- Job: connects the metal frame of a small mains motor to the boiler's earth lead.
- Datum: axis of an M4 screw and the cast aluminium seat round it. A nut clamps the tab on this seat.
- The seat is the floor of a channel 7.6 mm wide. Its side ribs run outwards with the tab and end, with the frame, 4.5 mm from the axis.
- Beyond that end a standard 6.3 x 0.8 mm female connector is pushed on, pointing away from the screw.
- Air at up to 70 °C, steady 100 Hz vibration.
- 200,000 a year, one to each motor.

An earth contact must stay tight and clean, so the tab is clamped metal to metal under the nut. It is stamped from 0.8 mm brass C260 and tinned.

Its eye is 7.4 mm across with a 4.2 mm hole for the M4 screw. That just fits the 7.6 mm channel, whose ribs stop the tab from turning while the screw is tightened or the connector is pushed on.

The tip lies 16 mm from the screw's axis, so 11.5 mm stand clear of the frame for the connector. A 1.7 mm detent hole, cut corners and a 10° bevel on both faces suit the standard connector. The tab stays flat, which saves a bend.

The model, in OpenSCAD:

```openscad
// Earth tab.

$fn = 96;

STATOR_HOLE = 4.2;
// 6.3 x 0.8 tabs, DIN 46244
TAB_W = 6.3;
TAB_T = 0.8;
TAB_DETENT = 1.7;
TAB_BEVEL = 10;
TAB_LEAD = 1;
EARTH_L = 16;
start = 0;
end = EARTH_L;
hole_x = 0;
hole_d = STATOR_HOLE;
eye = 7.4;
chamfer = 0.9;
eps = 0.1;

drop = TAB_LEAD * tan(TAB_BEVEL);

module tab() {
    linear_extrude(TAB_T)
        difference() {
            union() {
                polygon([
                    [start, -TAB_W / 2],
                    [end - chamfer, -TAB_W / 2],
                    [end, -TAB_W / 2 + chamfer],
                    [end, TAB_W / 2 - chamfer],
                    [end - chamfer, TAB_W / 2],
                    [start, TAB_W / 2]
                ]);
                circle(d = eye);
            }
            translate([hole_x, 0]) circle(d = hole_d);
            translate([end - 4.2, 0]) circle(d = TAB_DETENT);
        }
}

// wedge under the bevel, run on past the faces along its slope
module bevel() {
    run_on = eps * tan(TAB_BEVEL);
    polygon([
        [end - TAB_LEAD - eps, -run_on],
        [end + eps, -run_on],
        [end + eps, drop + run_on]
    ]);
}

// lead-in on both faces
module lead_in() {
    rotate([90, 0, 0])
        linear_extrude(2 * TAB_W, center = true) {
            bevel();
            translate([0, TAB_T]) mirror([0, 1]) bevel();
        }
}

difference() {
    tab();
    lead_in();
}
```
